This wall holds the right end of a combat robot's fixed weapon shaft. We need one a year. Datum: x rearward, z up from the floor, in mm.

- Shaft: 10 mm, at (-43, 51), reaching 7.3 mm into the wall at full diameter, clamped from outside by an M6 bolt on an 18 × 1.6 washer. A hard hit puts 1.1 kN on it, or 1.8 kN if it lands wholly on this side.
- Base: top at z 6, front edge at x -45.5, 4 mm screws at x -28 and 15.5.
- Back panel: face at x 44, screws at z 23 and 38.
- Armour: rises rearward at 50°, screws entering at (-58, 10.2) and (-50.3, 19.4).
- Rear cover: slopes up forward at 19° from (44, 46), screw at (28.9, 51.2).
- Outer cap: screws at (-27.7, 66.5) and (1, 56).
- Nut block outside: countersunk M4 screws from inside at (-19, 47.9) and (-9.4, 44.9).
- Pointed 4 mm lock pin, from inside, at (-21, 79.5).
- Leads cross near the base, x -10 to 11, up to z 10; a 20.4 × 8.1 plug passes near (22, 30).

Most neighbours screw into this wall's edges, so it must be thick yet light. I choose 10 mm HDPE: it takes 4 mm screws in 3 mm pilots, and a router cuts a spare from sheet without tooling.

The shaft hole sits in a nose of 19.5 mm radius. A recess 19 mm across and 2 mm deep sinks the washer and leaves 8 mm of wall. The shaft bears on 7.3 mm of it, so 1.8 kN gives 1,800 / (10 × 7.3) = 25 MPa, right at the plastic's yield of roughly 25 MPa. There is no margin: after such a hit, check the hole and change the wall if it has gone oval.

An ear of 10 mm radius carries the lock hole. That hole is 4.2 mm and countersunk on the inner face, so the pin's point finds it. A notch 6 mm high clears the leads on the base. The four-sided opening behind it is 24 mm high at its front, so the plug passes on edge. Two more windows only save weight. All inside corners of the openings have 3 mm radii for the cutter.

The part in CadQuery (millimetres):

```python
"""Upright right, drawn in side view: X and Y are the robot's x and z.

The inner face is Z = 0 and the outer face Z = -10. The upright is drawn with Z outward, and mirrored at the end."""

from math import asin, atan2, cos, degrees, dist, radians, sin, tan
import cadquery as cq


class Lobe(tuple):
    """A round (x, y, r) in an outline."""


class Bore:
    """A drilled hole, from a point along a direction."""

    def __init__(self, at, along, d, depth, sink=0):
        self.at, self.along = cq.Vector(*at), cq.Vector(*along)
        self.d, self.depth, self.sink = d, depth, sink


BASE_Z, BASE_T = 3, 3
FLOOR = BASE_Z + BASE_T
WALL_T = 10
BACK_X = 44
BASE_FRONT = -45.5
NOSE_X, NOSE_ANGLE, ARMOUR_T = -77, 50, 8   # the armour's face meets the floor at NOSE_X
BROW_Z = 53
DECK_ANGLE = 17
SPINE_Z, SPINE_ANGLE = 46, 19               # sloping back of the uprights
CORNER_R = 3
LEAD_IN = 0.4
ROTOR = (-43, 51)
LOCK = (-21, 79.5)
NOSE_R, EAR, EAR_R, NAPE_R = 19.5, (-20, 83), 10, 8
TOE_Z, TOE_SOLE = (1.5, 2.5), (-51, 2.5)    # the blunt tip of an upright's toe, and the end of its sole
CAP_SCREWS = [(-27.7, 66.5), (1, 56)]
RECESS_D = 19
RECESS_DEPTH = 2
UPRIGHT_WINDOWS = [[(-42, 15.5), (-13.5, 15.5), (-27, 37)], [(-20, 38.5), (-6, 20), (6, 27), (6, 38.5)]]
UPRIGHT_POCKET = [(12, 19), (31, 19), (31, 37), (12, 43)]      # cut through on the right, for the weapon motor's leads and plug
WIRE_GATE = (-11, 11.5, 12)                 # from x, to x, top
BLOCK_H, BLOCK_SCREWS = 8, (4.5, 14.5)
PILOT = 3
CLEAR = 4.2
PILOT_DEPTH, SHORT_PILOT_DEPTH, NOSE_PILOT_DEPTH = 11, 9.6, 8.7
TOE_SCREWS = (20, 32)
UPRIGHT_BACK_Z = (23, 38)
UPRIGHT_BASE_X = (-28, 15.5)
SPINE_SCREW = 16
SHAFT_D = 10
LOCK_D = 4
LOCK_HOLE_D = LOCK_D + 0.2
LOCK_SINK = 5


def polar(r, angle, centre=(0, 0)):
    return centre[0] + r * cos(radians(angle)), centre[1] + r * sin(radians(angle))


def heading(a, b):
    """The angle of the line from a to b."""
    return degrees(atan2(b[1] - a[1], b[0] - a[0]))


def stepped(start, angle, run, rise):
    """The point run along a slope from start, and rise square to it."""
    return polar(rise, angle + 90, polar(run, angle, start))


def nose(up, depth=0):
    """A point up the armour's face, and depth behind it."""
    return stepped((NOSE_X, 0), NOSE_ANGLE, up, -depth)


def nose_at(z, depth=0):
    return NOSE_X + z / tan(radians(NOSE_ANGLE)) + depth / sin(radians(NOSE_ANGLE)), z


def deck(back, rise=0):
    """A point back from the nut block's upper front corner along its sloping top, and rise square to it."""
    return stepped(nose_at(BROW_Z, ARMOUR_T), -DECK_ANGLE, back, rise)


def spine(forward, rise=0):
    """A point forward from the back panel along the sloping back of an upright."""
    return stepped((BACK_X, SPINE_Z), -SPINE_ANGLE, -forward, rise)


def spine_at(x, rise=0):
    return x, SPINE_Z + (BACK_X - x) * tan(radians(SPINE_ANGLE)) + rise / cos(radians(SPINE_ANGLE))


INTO_NOSE, INTO_SPINE = ((*polar(1, a - 90), 0) for a in (NOSE_ANGLE, -SPINE_ANGLE))


def tangent(a, ra, b, rb):
    """The ends of the line that touches two circles, which lie on its left."""
    out = heading(a, b) + degrees(asin((ra - rb) / dist(a, b))) - 90
    return polar(ra, out, a), polar(rb, out, b)


def outline(*nodes, r=0):
    """A closed wire, anticlockwise through corners (x, y), rounded corners (x, y, radius) and round Lobes."""
    reach = [n[2] if isinstance(n, Lobe) else 0 for n in nodes]
    runs = [tangent(nodes[k - 1][:2], reach[k - 1], n[:2], reach[k]) for k, n in enumerate(nodes)]
    turns = []
    for k, n in enumerate(nodes):
        (before, arrive), (leave, after) = runs[k], runs[(k + 1) % len(nodes)]
        radius = n[2] if len(n) > 2 else r
        if radius and not isinstance(n, Lobe):
            a, b = heading(before, arrive), heading(leave, after)
            turn = abs((b - a + 180) % 360 - 180)
            trim = radius * tan(radians(turn / 2))
            arrive, leave = polar(-trim, a, arrive), polar(trim, b, leave)
        turns.append((arrive, leave, radius))

    wire = cq.Workplane("XY").moveTo(*turns[-1][1])
    for arrive, leave, radius in turns:
        wire = wire.lineTo(*arrive)
        if radius:
            wire = wire.tangentArcPoint(leave, relative=False)
    return wire.close()


def drill(body, bores):
    """Cuts drilled holes, with their points and countersinks."""
    for b in bores:
        body = body.cut(cq.Solid.makeCylinder(b.d / 2, b.depth, b.at, b.along))
        body = body.cut(cq.Solid.makeCone(b.d / 2, 0, 0.3 * b.d, b.at + b.along * b.depth, b.along))
        if b.sink:
            body = body.cut(cq.Solid.makeCone(b.sink / 2, 0, b.sink / 2, b.at, b.along))
    return body


def gate(x0, x1, top):
    """A notch for wires in the lower edge of a plate."""
    return [(x0, FLOOR), (x0, top, CORNER_R), (x1, top, CORNER_R), (x1, FLOOR)]


def upright_outline():
    throat = (ROTOR[0] - NOSE_X) * cos(radians(NOSE_ANGLE)) + ROTOR[1] * sin(radians(NOSE_ANGLE)) - NOSE_R - 0.5
    toe = nose_at(TOE_Z[1], ARMOUR_T)
    return outline((toe[0], TOE_Z[0]), TOE_SOLE, (BASE_FRONT - 0.5, FLOOR, CORNER_R), *gate(*WIRE_GATE),
                   (BACK_X, FLOOR), spine(0), (*spine_at(EAR[0] + EAR_R), NAPE_R),
                   Lobe((*EAR, EAR_R)), Lobe((*ROTOR, NOSE_R)),
                   (*nose(throat, ARMOUR_T), CORNER_R), toe)


MID = WALL_T / 2
UPRIGHT_FACE_BORES = [Bore((*at, WALL_T), (0, 0, -1), PILOT, WALL_T) for at in CAP_SCREWS]
UPRIGHT_EDGE_BORES = ([Bore((*nose(up, ARMOUR_T), MID), INTO_NOSE, PILOT, NOSE_PILOT_DEPTH) for up in TOE_SCREWS]
                      + [Bore((BACK_X, z, MID), (-1, 0, 0), PILOT, PILOT_DEPTH) for z in UPRIGHT_BACK_Z]
                      + [Bore((x, FLOOR, MID), (0, 1, 0), PILOT, SHORT_PILOT_DEPTH) for x in UPRIGHT_BASE_X]
                      + [Bore((*spine(SPINE_SCREW), MID), INTO_SPINE, PILOT, SHORT_PILOT_DEPTH)]
                      + [Bore((*deck(back, -BLOCK_H / 2), 0), (0, 0, 1), CLEAR, WALL_T, 9) for back in BLOCK_SCREWS]
                      + [Bore((*LOCK, 0), (0, 0, 1), LOCK_HOLE_D, WALL_T, LOCK_SINK)])


upright = upright_outline().extrude(WALL_T)
for window in [*UPRIGHT_WINDOWS, UPRIGHT_POCKET]:
    upright = upright.cut(outline(*window, r=CORNER_R).extrude(WALL_T))

# the rotor's shaft hole, with a lead-in at the floor of its recess
upright = (
    upright.copyWorkplane(cq.Workplane("XY", origin=(0, 0, WALL_T - RECESS_DEPTH)))
    .pushPoints([ROTOR])
    .circle(RECESS_D / 2)
    .cutBlind(RECESS_DEPTH)
    .pushPoints([ROTOR])
    .cskHole(SHAFT_D, SHAFT_D + 2 * LEAD_IN, 90)
)
upright = drill(upright, UPRIGHT_FACE_BORES + UPRIGHT_EDGE_BORES)

result = upright.mirror("XY")
```
